A scissor lift stands on a crawler's flat top, and its right-hand links need a fixed pivot and a straight guide there. Take the origin on the top face at the crawler's middle, with lengths positive to the rear. The pivot takes a 10 mm bush at +137 mm; a 10 mm bronze slider runs from -141.5 to -23.6 mm; both axes are 11 mm high. The links' 15 mm round ends move between 30 and 35 mm from the centreline at the slider and between 36 and 41 mm at the pivot, and 15 mm bush flanges leave 42 to 45.7 mm for the guide. Over that strip the folded lift comes down to 26 mm above the top. M4 threads lie 31 mm off centre at -148, -122, +154 and +168 mm. A jam can press the slider down with 1,900 N and pull the pivot up with 890 N. End stops are elsewhere. It gets sprayed with sewage; 200 are made a year.

Pivot and guide have to share one height, so one length of angle carries both. A 20 x 20 x 3 mm section of 304 stainless fits: its upright stands between 42 and 45 mm from the centreline and ends 6 mm below the folded lift. I saw it to 339 mm, mill the slot, ream the bush's hole and drill the foot through a jig. A rolled angle also has a root radius of about 3.5 mm in its inside corner, which the program draws sharp. It would hold the pivot bush's flange off the upright and rub on the link's round end, so I mill that corner square from +125 to +149 mm.

The slot is 10.1 mm wide and runs 1 mm past the slider's travel at each end, so it never acts as a stop. Under 1,900 N the round slider meets its flat edge on a line 3 mm long. At 1,900 / 3 = 633 N/mm and a radius of 5 mm, bronze on steel peaks at about 1,800 MPa, far past yield, so a jam presses in a flat. That stops growing at about three times the yield of 210 MPa: 633 / 630 = 1 mm wide, and so 1 x 1 / (8 x 5) = 0.03 mm deep. The slider still runs over that.

The foot points inward, under the links. Their round ends come down to 3.5 mm above the crawler's top, 0.5 mm over the 3 mm foot, so the four M4 holes are countersunk for flush heads.

The part in FreeCAD (millimetres):

```python
"""Right base rail."""

import math
import FreeCAD as App
import Part
from FreeCAD import Vector

CLEAR = {2: 2.4, 2.5: 2.9, 3: 3.4, 4: 4.5, 5: 5.5, 6: 6.6}  # ISO 273 clearance holes
TYRE_D = 230
AXLE_Z = TYRE_D / 2
BODY_TOP = 42
NOSE = -163
LINK_L = 280
LINK_LOW = 6
LINK_HIGH = 55
RAIL_X = 42
PIVOT_Y = 137
PIVOT_Z = 168
BUSH_D = 10
SLOT_W = 10.1
SLOT_OVER = 1  # the slots run on past the sliders' travel
ANGLE, ANGLE_T, BASE_RAIL_END = 20, 3, 176
BASE_RAIL_SCREWS = [(31, y) for y in (-148, -122, 154, 168)]


def slider_y(angle):
    return PIVOT_Y - LINK_L * math.cos(math.radians(angle))


def slot(x, y0, y1, z, width, depth):
    """Slot along y between the end centres y0 and y1, cut from x along +x."""
    r = width / 2
    wire = Part.Wire([
        Part.LineSegment(Vector(x, y0, z - r), Vector(x, y1, z - r)).toShape(),
        Part.Arc(Vector(x, y1, z - r), Vector(x, y1 + r, z), Vector(x, y1, z + r)).toShape(),
        Part.LineSegment(Vector(x, y1, z + r), Vector(x, y0, z + r)).toShape(),
        Part.Arc(Vector(x, y0, z + r), Vector(x, y0 - r, z), Vector(x, y0, z - r)).toShape(),
    ])
    return Part.Face(wire).extrude(Vector(depth, 0, 0))


def countersink(spot, d, hole):
    """90 degree cone from d at the spot down to the hole."""
    deep = (d - hole) / 2
    return Part.makeCone(d / 2, hole / 2, deep, spot, Vector(0, 0, -1))


heel, high, screws = -RAIL_X - ANGLE_T, PIVOT_Z - AXLE_Z - BODY_TOP, [(-x, y) for x, y in BASE_RAIL_SCREWS]

legs = [(heel, 0), (heel + ANGLE, 0), (heel + ANGLE, ANGLE_T), (-RAIL_X, ANGLE_T), (-RAIL_X, ANGLE), (heel, ANGLE)]
profile = Part.makePolygon([Vector(x, NOSE, z) for x, z in legs + legs[:1]])
part = Part.Face(profile).extrude(Vector(0, BASE_RAIL_END - NOSE, 0))

part = part.cut(slot(heel, slider_y(LINK_LOW) - SLOT_OVER, slider_y(LINK_HIGH) + SLOT_OVER, high, SLOT_W, ANGLE_T))
part = part.cut(Part.makeCylinder(BUSH_D / 2, ANGLE_T, Vector(heel, PIVOT_Y, high), Vector(1, 0, 0)))
for x, y in screws:
    part = part.cut(Part.makeCylinder(CLEAR[4] / 2, ANGLE_T, Vector(x, y, 0)))
    part = part.cut(countersink(Vector(x, y, ANGLE_T), 8.96, CLEAR[4]))  # ISO 10642

result = part
Part.show(result)
```
